Static on a disk drive's case must reach the wall of its server bay, through a steel rail that stands between them with a gap on each side. Design the contact that does this; we need 200,000 a year, two per tray, left and right.

Measure from the middle of a slot through the rail, 2.2 long and 8.6 high. The rail is 1.2 thick. Behind the slot, its outer face has a seat 0.3 deep, 9.5 high and reaching to 15.8, with 2 mm through holes at 4.7 and 11.1 for the pins of a welding jig. Ahead of the slot, the inner face has a like seat, leading to a window 10 high, from 11.3 to 37.3. The drive slides in from behind and stops about 0.25 from the inner face. The bay wall is 0 to 0.5 from the outer face. The air is indoor and dry, and the contact must survive being pressed flush with the rail.

One strip can touch both sides if it crosses the rail and acts as a rocker. I use 301 stainless, extra hard, 0.15 thick and 8 wide. It needs no plating, and a small progressive die makes it from tempered strip. Inside bend radii are 0.6, four thicknesses, so the hard strip doesn't crack.

The root, 15.4 long, lies in the outer seat, 0.15 under the face, with two 2 mm holes for the jig pins. Four resistance spot welds hold it to the rail. A 55 degree joggle takes the strip through the slot to the inner seat. From there the blade runs forward almost flat to a knee 21 mm ahead, then slants 39 degrees inward, so that the tip stands 8.7 inside the rail.

The arriving drive rides up that slant and pushes the tip back, and the knee swings out through the window to the bay wall. The last 2 mm bend back to a slant of 10 degrees, so the end can't dig in. Pressed flush, I estimate 1030 MPa against a yield of 1275, to be tested. The strip is symmetrical about its length, so one shape fits both rails.

The model, in CadQuery:

```python
"""Ground spring."""

from math import copysign, cos, radians, sin
import cadquery as cq

SHEET = 1.2
SEAT_D = 0.3
JIG_D, JIG_HOLES = 2, (4.7, 11.1)  # the welding jig's pins pass through spring and rail
LEAF_W, LEAF_T, LEAF_R, LEAF_CORNER_R = 8, 0.15, 0.6, 1
LEAF_ROOT, JOGGLE = 15.4, 55
JOGGLE_STEP = SHEET - 2 * SEAT_D + LEAF_T  # from one seat to the other
JOGGLE_L = JOGGLE_STEP / sin(radians(JOGGLE))
LEAF_RUNS = [(LEAF_ROOT, 0), (JOGGLE_L, JOGGLE), (11, 4), (9.5, 1), (12, 39), (2, 10)]


def leaf_line():
    """Corners of the ground spring's middle line. The origin is the middle of the rail's slot, +x points at the drive."""
    points = [(-JOGGLE_STEP / 2, LEAF_ROOT + JOGGLE_L / 2 * cos(radians(JOGGLE)))]
    for run, slant in LEAF_RUNS:
        x, y = points[-1]
        points.append((x + run * sin(radians(slant)), y - run * cos(radians(slant))))
    return points


def beside(point, slant, distance):
    """The point at a distance square to a run of the given slant."""
    x, y = point
    return (x + distance * cos(radians(slant)), y + distance * sin(radians(slant)))


def leaf_bends(side):
    """Start, middle and end of each bend's arc, at a distance to one side of the middle line."""
    slants = [slant for _, slant in LEAF_RUNS]
    bends = []
    for corner, a, b in zip(leaf_line()[1:], slants, slants[1:]):
        radius = copysign(LEAF_R + LEAF_T / 2, b - a)
        middle = (a + b) / 2
        centre = beside(corner, middle, radius / cos(radians((b - a) / 2)))
        bends.append([beside(centre, slant, side - radius) for slant in (a, middle, b)])
    return bends


line = leaf_line()
first_slant, last_slant = LEAF_RUNS[0][1], LEAF_RUNS[-1][1]

# down one face of the sheet and back up the other
profile = cq.Workplane("XY", origin=(0, 0, -LEAF_W / 2)).moveTo(
    *beside(line[0], first_slant, LEAF_T / 2)
)
for start, middle, end in leaf_bends(LEAF_T / 2):
    profile = profile.lineTo(*start).threePointArc(middle, end)
profile = profile.lineTo(*beside(line[-1], last_slant, LEAF_T / 2))
profile = profile.lineTo(*beside(line[-1], last_slant, -LEAF_T / 2))
for start, middle, end in reversed(leaf_bends(-LEAF_T / 2)):
    profile = profile.lineTo(*end).threePointArc(middle, start)
profile = profile.lineTo(*beside(line[0], first_slant, -LEAF_T / 2)).close()

leaf = profile.extrude(LEAF_W)
leaf = leaf.faces("<Y or >Y").edges("not |Z").fillet(LEAF_CORNER_R)

jig_pins = (
    cq.Workplane("YZ")
    .pushPoints([(y, 0) for y in JIG_HOLES])
    .circle(JIG_D / 2)
    .extrude(-SHEET)
)

result = leaf.cut(jig_pins)
```
